We need 100,000 covers a year for the gear side of a steering servo; each also mounts the servo on the car, by four rubber sleeves with 4.5 mm necks on a 49 × 10 mm pattern. From the pattern's middle (x) and the mounting face (z), it holds a 6 × 10 × 2.5 mm ball bearing at x 10.1, z 8.9, under 90 N, with the shaft passing through, and two 3.6 × 1.3 mm bushes at x −1.1 and −10.7, z 8.5, for 2 mm pins that reach z 9.8. A 15.3 mm gear turns round the pin at x −1.1 up to z 8.3. A 17.4 mm gear turns round the shaft up to z 5.5, and a 2 mm pin on it, at 6.1 mm radius and up to z 8.4, must be stopped 100° either side of +x against 144 N; the case below meets the cover at z 0 with a 0.8 mm high tongue, 39.40 × 18.80 mm outside, and four 2 mm thread-forming screws at x ±17.8, y ±7.5 reach z 5.6. A 10.4 × 15.8 mm label is glued on top, with its middle at x −8.1.

One moulding in PA6-GF30 can hold the bearing, bushes, stops and ears together, so their positions come from one tool. The bearing's seat is 9.96 mm for a light press. A 13.6 mm round step outside leaves about 1.8 mm of wall round its upper end, and a boss inside leaves 1.2 mm round its mouth.

Side walls are 1.1 mm, which leaves nearly 0.2 mm beside the 17.4 mm gear. The joint to the case has 0.02 mm of play a side, since it lines up both ends of the shaft and pins.

Two lugs hang from the roof as stops. Each has a cup 0.25 mm deep that fits the pin, so 144 N spreads over about 1.3 × 2.3 mm, or 48 MPa, where a flat face would meet it on a line. A 1.4 mm hole cores each lug to keep the section thin.

The ears are 2.5 mm thick with a wedge rib on each. Their 4.6 mm holes open to the end through 2.8 mm slots, so the rubber sleeves push in from the side.

The part in CadQuery (millimetres):

```python
"""Top cover, drawn at its height above the servo's floor: the mounting face is at z 26."""

import math
import cadquery as cq

CASE_L, CASE_W, CORNER_R = 41, 20.4, 1.5  # at the lower seam, where the case is widest
WALL, DRAFT, STEP_DRAFT = 1.2, 0.5, 2
LOWER_SEAM, UPPER_SEAM, SHOULDER = 5.2, 26, 34.5
LAP_H = 0.8
UPPER_SKIRT = 0.6
SCREW_X, SCREW_Y = 17.8, 7.5
SCREW_D = 2
SCREW_L = 28
SCREW_SEAT = 3.6
SCREW_PILOT_D = 1.7
TOP_POST_R = 1.8
ROOT_R = 0.3
TOP_WALL, EDGE_R, SMALL_EDGE_R, FINE_EDGE_R = 1.1, 0.5, 0.25, 0.1
BROW_W, BROW_H = 0.3, 0.4  # the step round the shoulder
EAR_SPAN, EAR_W, EAR_T, EAR_R = 54.6, 19, 2.5, 1.8
MOUNT_X, MOUNT_Y, MOUNT_D, MOUNT_SLOT = 49, 10, 4.6, 2.8  # standard servo mount, 49 x 10
RIB_T, RIB_H, RIB_END = 1.2, 1.6, 26.8
HOOD_TOP, HOOD_W, HOOD_END, TOWER_D = 36.5, 18.2, -14.8, 19.6
PAD_TOP, PAD_END, PAD_BUMP_D, PAD_BLEND_R = 36.8, -2.1, 4.6, 0.6
BLISTER_X, BLISTER_D, BLISTER_H = -12.3, 10, 0.7
RING_D, RING_TOP, NOSE_D, NOSE_TOP = 13.6, 38, 11.2, 38.6
MESH_3, MESH_4 = (0.4, 11, 36, 9.6, 0.04), (0.5, 11, 33, 11.2, 0.04)
PRESSURE_ANGLE = 20
PINION_SHIFT = 0.4
WHEEL_D_MAX = 17.4  # the output gear's tips are turned down to clear the cover


def involute(angle):
    return math.tan(angle) - angle


def centres(mesh):
    return mesh[3]


def wheel_cut(mesh):
    """Module, teeth, shift and backlash. The wheel takes the shift that the centre distance leaves."""
    module, pinion_teeth, wheel_teeth, distance, backlash = mesh
    alpha, mean_teeth = math.radians(PRESSURE_ANGLE), (pinion_teeth + wheel_teeth) / 2
    working = math.acos(module * mean_teeth * math.cos(alpha) / distance)
    return module, wheel_teeth, round((involute(working) - involute(alpha)) * mean_teeth / math.tan(alpha) - PINION_SHIFT, 2), backlash


def tip_d(cut):
    return min(cut[0] * (cut[1] + 2 + 2 * cut[2]), WHEEL_D_MAX)


def wheel_d(mesh):
    return tip_d(wheel_cut(mesh))


OUTPUT_X = 10.1
CENTRE_X = OUTPUT_X - centres(MESH_4)
OUTER_X = CENTRE_X - centres(MESH_3)
TRAVEL = 100
LEAD_IN, FINE_LEAD_IN = 0.3, 0.15  # the finer one where the wall or the length has no room for more
PIN_TOP = 35.8
PIN_ROOM_D, END_PLAY = 2.2, 0.2  # the hole round each pin's end, and the room left above the pin
BUSH_L = 1.3
BUSH_BOSS_D = 6
BUSH_SEAT_D = 3.56
BUSH_Z = 34.5
BUSH_PROUD = 0.1
UPPER_BEARING, UPPER_BEARING_Z = (6, 10, 2.5), 34.9  # open MR106: bore, outside, width
PLASTIC_GRIP = 0.04
SEAT_D = UPPER_BEARING[1] - PLASTIC_GRIP
SEAT_BOSS_D = 12.4
SEAT_BOSS_Z = 34.8
RING_T, RELIEF_H, SHAFT_PLAY = 0.5, 0.3, 0.3  # bearing rings, and the room that keeps shoulders off the other ring
STOP_R = 6.1
STOP_PIN_D = 2
STOP_PIN_L = 8
STOP_PIN_Z = 26.4
LUG_T, LUG_Z, LUG_INNER, LUG_CORE_D, LUG_CORE_R, LUG_CUP = 3.4, 31.9, 5.3, 1.4, 7.4, 0.25
CORNERS = [(sx, sy) for sx in (-1, 1) for sy in (-1, 1)]
SCREWS = [(sx * SCREW_X, sy * SCREW_Y) for sx, sy in CORNERS]


def slope(height, angle=DRAFT):
    return height * math.tan(math.radians(angle))


def level(z):
    return cq.Workplane("XY", origin=(0, 0, z))


UPPER_INSET = slope(UPPER_SEAM - LOWER_SEAM)


def rounded(length, width, r, x=0):
    """A rectangle with round corners, centred at x on the centre line."""
    return cq.Sketch().push([(x, 0)]).rect(length, width).reset().vertices().fillet(r).reset()


def outline(inset=0.0):
    """The case's plan, inset from its widest size."""
    return rounded(CASE_L - 2 * inset, CASE_W - 2 * inset, max(CORNER_R - inset, 0.5))


def room(inset, post_r):
    """The plan of a shell's hollow, with a screw post in each corner."""
    return (
        cq.Sketch()
        .rect(CASE_L - 2 * inset, CASE_W - 2 * inset)
        .push([(sx * (SCREW_X + post_r), sy * (SCREW_Y + post_r)) for sx, sy in CORNERS])
        .rect(4 * post_r, 4 * post_r, mode="s")
        .reset()
        .vertices("not(<X or >X or <Y or >Y)")
        .fillet(post_r)
        .reset()
        .vertices("<X or >X or <Y or >Y")
        .fillet(0.4)
        .reset()
    )


def drafted(plan, z, amount, angle=DRAFT):
    """A plan at height z extruded up or down, narrowing by the mould's draft as it goes."""
    solids = []
    for face in plan:
        wire = face.outerWire().translate(cq.Vector(0, 0, z))
        end = wire.offset2D(-slope(abs(amount), angle), "intersection")[0].translate(cq.Vector(0, 0, amount))
        solids.append(cq.Solid.makeLoft([wire, end], True))
    return cq.Workplane("XY").newObject(solids)


def round_step(d, x, z, amount):
    """A round step on the centre line, up or down from z, narrowing by the mould's draft as it goes."""
    height = abs(amount)
    way = cq.Vector(0, 0, math.copysign(1, amount))
    cone = cq.Solid.makeCone(d / 2, d / 2 - slope(height, STEP_DRAFT), height, cq.Vector(x, 0, z), way)
    return cq.Workplane(obj=cone)


def hollow(plan, z, amount):
    """A drafted pocket whose floor runs into its walls with a radius."""
    return drafted(plan, z, amount).faces(">Z").edges().fillet(ROOT_R)


def mouth(d, x, z, size=LEAD_IN):
    """The lead-in of a bore on the centre line that runs up from z."""
    return cq.Solid.makeCone(d / 2 + size, d / 2, size, cq.Vector(x, 0, z), cq.Vector(0, 0, 1))


def foot_blend(d, x, z, r=SMALL_EDGE_R):
    """The blend at the foot of a round step of diameter d that stands on the centre line."""
    ring = cq.Solid.makeTorus(d / 2 + r - 0.02, r, cq.Vector(x, 0, z + r), cq.Vector(0, 0, 1))
    return level(z).center(x, 0).circle(d / 2 + r - 0.02).extrude(r).cut(ring)


def rim_at(part, z):
    """The outer edges of the flat faces that look up or down at height z."""
    faces = part.faces("|Z").filter(lambda f: abs(f.Center().z - z) < 1e-4).vals()
    return part.newObject([e for f in faces for e in f.outerWire().Edges()])


ear_top, lap_top = UPPER_SEAM + EAR_T, UPPER_SEAM + LAP_H
ceiling, hood_ceiling = SHOULDER - WALL, HOOD_TOP - WALL
seat_top = UPPER_BEARING_Z + UPPER_BEARING[2]
brow_z, brow_inset = SHOULDER - BROW_H, slope(SHOULDER - LOWER_SEAM) + BROW_W

cover = drafted(outline(UPPER_INSET), UPPER_SEAM, brow_z - UPPER_SEAM)
cover = rim_at(cover, brow_z).fillet(FINE_EDGE_R)
cover = cover.union(drafted(outline(brow_inset), brow_z, BROW_H, STEP_DRAFT))
cover = rim_at(cover, SHOULDER).fillet(FINE_EDGE_R)

# Hood over the gears, with its round tower
hood = (
    rounded(OUTPUT_X - HOOD_END, HOOD_W, EDGE_R, (HOOD_END + OUTPUT_X) / 2)
    .push([(OUTPUT_X, 0)])
    .circle(TOWER_D / 2)
    .reset()
    .clean()
    .vertices(cq.selectors.BoxSelector((PAD_END, -HOOD_W, -1), (OUTPUT_X, HOOD_W, 1)))
    .fillet(2)
    .reset()
)
cover = cover.union(level(SHOULDER - EDGE_R).placeSketch(hood).extrude(HOOD_TOP - SHOULDER + EDGE_R, taper=STEP_DRAFT))
cover = rim_at(cover, HOOD_TOP).fillet(SMALL_EDGE_R)
cover = cover.union(
    foot_blend(TOWER_D, OUTPUT_X, SHOULDER).intersect(drafted(outline(brow_inset + 2 * FINE_EDGE_R), SHOULDER, EDGE_R))
)

# Label pad with the bump over the centre pin, and the blister at the motor's end
pad = (
    rounded(PAD_END - HOOD_END - 0.12, HOOD_W - 0.24, EDGE_R, (HOOD_END + 0.12 + PAD_END) / 2)
    .push([(PAD_END, 0)])
    .circle(PAD_BUMP_D / 2)
    .reset()
    .clean()
    .vertices(cq.selectors.BoxSelector((PAD_END - 0.1, -PAD_BUMP_D, -1), (PAD_END + 0.1, PAD_BUMP_D, 1)))
    .fillet(PAD_BLEND_R)
    .reset()
)
cover = cover.union(drafted(pad, HOOD_TOP - EDGE_R, PAD_TOP - HOOD_TOP + EDGE_R, STEP_DRAFT))
cover = rim_at(cover, PAD_TOP).fillet(0.15)
blister = round_step(BLISTER_D, BLISTER_X, SHOULDER, BLISTER_H).faces(">Z").edges().fillet(SMALL_EDGE_R)
cover = cover.union(blister).union(foot_blend(BLISTER_D, BLISTER_X, SHOULDER))

# Two steps round the shaft
cover = cover.union(round_step(RING_D, OUTPUT_X, HOOD_TOP, RING_TOP - HOOD_TOP))
cover = rim_at(cover, RING_TOP).fillet(SMALL_EDGE_R)
cover = cover.union(round_step(NOSE_D, OUTPUT_X, RING_TOP, NOSE_TOP - RING_TOP))
cover = rim_at(cover, NOSE_TOP).fillet(SMALL_EDGE_R)
cover = cover.union(foot_blend(RING_D, OUTPUT_X, HOOD_TOP)).union(foot_blend(NOSE_D, OUTPUT_X, RING_TOP))

# Mounting ears, each with two open holes and a wedge rib
ears = (
    rounded(EAR_SPAN, EAR_W, EAR_R)
    .rarray(MOUNT_X, MOUNT_Y, 2, 2)
    .circle(MOUNT_D / 2, mode="s")
    .reset()
    .rarray(EAR_SPAN, MOUNT_Y, 2, 2)
    .rect(EAR_SPAN - MOUNT_X, MOUNT_SLOT, mode="s")
    .reset()
    .clean()
)
cover = cover.union(drafted(ears, UPPER_SEAM, EAR_T))
cover = rim_at(cover, ear_top).filter(lambda e: abs(e.Center().x) > CASE_L / 2).fillet(SMALL_EDGE_R)
for s in (-1, 1):
    root = s * (CASE_L / 2 - EDGE_R)
    rib = (
        cq.Workplane("XZ")
        .polyline([(root, ear_top), (s * RIB_END, ear_top), (root, ear_top + RIB_H)])
        .close()
        .extrude(RIB_T / 2, both=True)
    )
    cover = cover.union(rib)

# Gear room, under the shoulder and under the hood. Two cored lugs end the stop pin's track, each with a cup that fits the pin
lug_l = CASE_W / 2 - LUG_INNER
at_stop = {s: cq.Location((OUTPUT_X, 0, 0), (0, 0, 1), s * TRAVEL) for s in (-1, 1)}
behind_pin = [place * cq.Location((0, s * ((STOP_PIN_D + LUG_T) / 2 - LUG_CUP), 0)) for s, place in at_stop.items()]
lug_plan = (
    cq.Sketch()
    .push([place * cq.Location((LUG_INNER + lug_l / 2, 0, 0)) for place in behind_pin])
    .rect(lug_l, LUG_T)
    .reset()
    .push([place * cq.Location((STOP_R, 0, 0)) for place in at_stop.values()])
    .circle(STOP_PIN_D / 2 - slope(HOOD_TOP - STOP_PIN_Z - STOP_PIN_L), mode="s")
    .reset()
    .push([(CENTRE_X, 0)])
    .circle(wheel_d(MESH_3) / 2 + RELIEF_H, mode="s")
    .reset()
    .clean()
)
lugs = drafted(lug_plan, HOOD_TOP, LUG_Z - HOOD_TOP)
cover = cover.cut(drafted(outline(UPPER_INSET + UPPER_SKIRT), UPPER_SEAM, LAP_H))
cover = cover.cut(hollow(room(UPPER_INSET + TOP_WALL, TOP_POST_R), lap_top, ceiling - lap_top).cut(lugs))
hood_room = (
    rounded(OUTPUT_X - HOOD_END - WALL, HOOD_W - 2 * TOP_WALL, 1, (HOOD_END + WALL + OUTPUT_X) / 2)
    .push([(OUTPUT_X, 0)])
    .circle(TOWER_D / 2 - 1.3)
    .reset()
    .clean()
)
cover = cover.cut(hollow(hood_room, ceiling, hood_ceiling - ceiling).cut(lugs))
lug_cores = (
    cq.Sketch()
    .push([place * cq.Location((LUG_CORE_R, 0, 0)) for place in behind_pin])
    .circle(LUG_CORE_D / 2)
    .reset()
)
cover = cover.cut(level(LUG_Z).placeSketch(lug_cores).extrude(hood_ceiling - LUG_Z))

# Seats of two pin bushes and of the upper bearing
pins = [(CENTRE_X, 0), (OUTER_X, 0)]
for x, _ in pins:
    cover = cover.union(round_step(BUSH_BOSS_D, x, hood_ceiling, BUSH_Z + BUSH_PROUD - hood_ceiling))
cover = cover.union(round_step(SEAT_BOSS_D, OUTPUT_X, hood_ceiling, SEAT_BOSS_Z - hood_ceiling))
cover = cover.cut(level(BUSH_Z).pushPoints(pins).circle(BUSH_SEAT_D / 2).extrude(BUSH_L))
cover = cover.cut(level(BUSH_Z).pushPoints(pins).circle(PIN_ROOM_D / 2).extrude(PIN_TOP + END_PLAY - BUSH_Z))
cover = cover.cut(level(SEAT_BOSS_Z).center(OUTPUT_X, 0).circle(SEAT_D / 2).extrude(seat_top - SEAT_BOSS_Z))
for x, _ in pins:
    cover = cover.cut(mouth(BUSH_SEAT_D, x, BUSH_Z + BUSH_PROUD, FINE_LEAD_IN))
cover = cover.cut(mouth(SEAT_D, OUTPUT_X, SEAT_BOSS_Z))
for r, top in (
    (UPPER_BEARING[1] / 2 - RING_T, seat_top + RELIEF_H),
    ((UPPER_BEARING[0] + SHAFT_PLAY) / 2, NOSE_TOP),
):
    cover = cover.cut(level(hood_ceiling).center(OUTPUT_X, 0).circle(r).extrude(top - hood_ceiling))

# Pilot holes of the case screws
cover = cover.cut(level(lap_top).pushPoints(SCREWS).circle(SCREW_PILOT_D / 2).extrude(SCREW_SEAT + SCREW_L + 1 - lap_top))
for x, y in SCREWS:
    cover = cover.cut(cq.Solid.makeCone(SCREW_D / 2, SCREW_PILOT_D / 2, 0.3, cq.Vector(x, y, lap_top), cq.Vector(0, 0, 1)))

result = cover
```
